- Carries 24 clip-on devices, a 432 mm row, in an indoor distribution board, and earths them by contact. 20,000 a year.
- Datum: mid-length, on the supports' plane; x along, z forward.
- Device feet: IEC 60715 TH 35-15 (35 mm wide, front at z = 15, lips 1.0 to 1.5 thick). They can lift 0.5 mm and must not slide off the ends.
- Supports: M5 screws at x = ±237.5, heads 9.5 × 3.7. They stay in, slackened, during removal; a straight pull must not free the part.
- Used from the front: sliding M5 flat nuts, 14 × 3, and an M5 earth bolt each side of the middle.
- Twist-in holders at x = ±215: 8.5 mm hole, wings 2.2 wide, 17 over all along x.
- Loads: 30 N, 35 mm in front of the lips; 20 N at 70 mm; 50 N push. Limit twist.
- Mass: 195 g at most.

The offset weight twists the part, so metal belongs in a few thick walls. Extruded 6063-T6 allows that: a channel with 3.5 mm cheeks stands behind a hat with 1.2 mm walls and 1.5 mm lips, at about 175 g.

The channel is 15 mm wide inside with an 11 mm mouth. The 14 mm nut slides in it and is held 1.5 mm a side, while screw heads and punches pass the mouth.

After sawing to 488 mm, one press stroke makes every opening. An open slot at the left and a keyhole at the right, both 5.5 mm wide, never release both heads together. The keyhole's 10 mm eye passes the head. Winged holes take the holders, and round 5.5 mm holes the earth bolts. A 2.5 mm hole lies near the left end.

The same stroke raises four beads in the lips, 1 mm high and 437.5 mm apart in the clear, so a lifted foot still meets them. The surface stays bare for earthing.

The part in build123d (millimetres):

```python
"""Rail. Along x, with the back of the web on z = 0 and the lips on top."""

from build123d import *

LENGTH = 488
WIDTH = 35
DEPTH = 15
TROUGH_W = 27  # outside of the hat's walls
LIP = 1.5  # as the standard's deep rail
WALL = 1.2
LIP_R = 1.5  # between the lip's front and the wall
CHANNEL_W = 22
CHANNEL_H = 8.5
WEB = 2
CHEEK = 3.5
LEDGE = 2
MOUTH_W = 11
EDGE_R = 0.5
COVE_R = 1.5  # between the hat's wall and the channel's ledge
SHOULDER_R = 1.8  # behind the cove
CHEEK_R = 1  # between web and cheek
SCREW_HOLE_D = 5.5  # ISO 273 medium, for M5
FIXING_X = 237.5  # centre of the round end of the open slot (left) and of the keyhole's neck (right)
LEAD_IN = 1  # at the mouth of the open slot
KEY_EYE_D = 10
KEY_SHIFT = 6
KEY_EYE_X = FIXING_X - KEY_SHIFT
PIP_HOLE_D = 2.5
PIP_HOLE_X = -231
ROUND_HOLE_X = 153.5
WINGED_X = 215
WINGED_EYE_D = 8.5
WING_SPAN = 17
WING_W = 2.2
WING_R = 0.4
BLEND_R = 2  # where an eye runs into its neck or wings
STOP_X = 220.5
STOP_H = 1  # above the lip's front
STOP_R = 2
STOP_L = 3.2  # in from the lip's edge
STOP_PLACES = [Rot(Z=turn) * Pos(x, WIDTH / 2, DEPTH + STOP_H - STOP_R) for turn in (0, 180) for x in (-STOP_X, STOP_X)]
HALF_SECTION = [
    (CHANNEL_W / 2, 0, EDGE_R),
    (CHANNEL_W / 2, CHANNEL_H - LEDGE, EDGE_R),
    (TROUGH_W / 2, CHANNEL_H - LEDGE, SHOULDER_R),
    (TROUGH_W / 2, DEPTH - LIP, EDGE_R),
    (WIDTH / 2, DEPTH - LIP, EDGE_R),
    (WIDTH / 2, DEPTH, EDGE_R),
    (TROUGH_W / 2 - WALL, DEPTH, LIP_R),
    (TROUGH_W / 2 - WALL, CHANNEL_H, COVE_R),
    (MOUTH_W / 2, CHANNEL_H, EDGE_R),
    (MOUTH_W / 2, CHANNEL_H - LEDGE, EDGE_R),
    (CHANNEL_W / 2 - CHEEK, CHANNEL_H - LEDGE, EDGE_R),
    (CHANNEL_W / 2 - CHEEK, WEB, CHEEK_R),
]


def section(half):
    """The symmetric outline across x, from the corners of its +y half."""
    corners = half + [(-y, z, radius) for y, z, radius in reversed(half)]
    with BuildSketch(Plane.YZ) as outline:
        Polygon(*[(y, z) for y, z, _ in corners], align=None)
        for y, z, radius in corners:
            fillet(outline.vertices().sort_by_distance((y, z, 0))[0], radius)
    return outline.sketch


def stop_bead():
    """Half round above z = 0, from its flat end on y = 0 to a dome toward -y."""
    with BuildPart() as bead:
        with BuildSketch():
            SlotOverall(2 * STOP_L, 2 * STOP_R, rotation=90)
            Rectangle(STOP_R, STOP_L, align=Align.MAX, mode=Mode.INTERSECT)
        revolve(axis=Axis.Y, revolution_arc=180)
    return bead.part


profile, bead = section(HALF_SECTION), stop_bead()
with BuildPart() as rail:
    extrude(profile, amount=LENGTH / 2, both=True)

    with BuildSketch():  # open slot, round holes and pip hole
        SlotCenterPoint((-LENGTH / 2, 0), (-FIXING_X, 0), SCREW_HOLE_D)
        with Locations((-LENGTH / 2, 0)):
            RegularPolygon(SCREW_HOLE_D / 2 + LEAD_IN, 4)
        with GridLocations(2 * ROUND_HOLE_X, 0, 2, 1):
            Circle(SCREW_HOLE_D / 2)
        with Locations((PIP_HOLE_X, 0)):
            Circle(PIP_HOLE_D / 2)
    extrude(amount=WEB, mode=Mode.SUBTRACT)

    with BuildSketch(Pos(KEY_EYE_X, 0)) as keyhole:
        Circle(KEY_EYE_D / 2)
        SlotCenterPoint((KEY_SHIFT / 2, 0), (KEY_SHIFT, 0), SCREW_HOLE_D)
        fillet(keyhole.vertices().filter_by_position(Axis.X, 0, KEY_EYE_D / 2), BLEND_R)
    extrude(amount=WEB, mode=Mode.SUBTRACT)

    with BuildSketch(Pos(-WINGED_X, 0), Pos(WINGED_X, 0)) as winged:
        Circle(WINGED_EYE_D / 2)
        RectangleRounded(WING_SPAN, WING_W, WING_R)
        fillet(winged.vertices().filter_by_position(Axis.X, -WINGED_EYE_D / 2, WINGED_EYE_D / 2), BLEND_R)
    extrude(amount=WEB, mode=Mode.SUBTRACT)

    with Locations(*STOP_PLACES):
        add(bead)
        with Locations((0, 0, -LIP)):  # the hollow behind each stop
            add(bead, mode=Mode.SUBTRACT)

result = rail.part
```
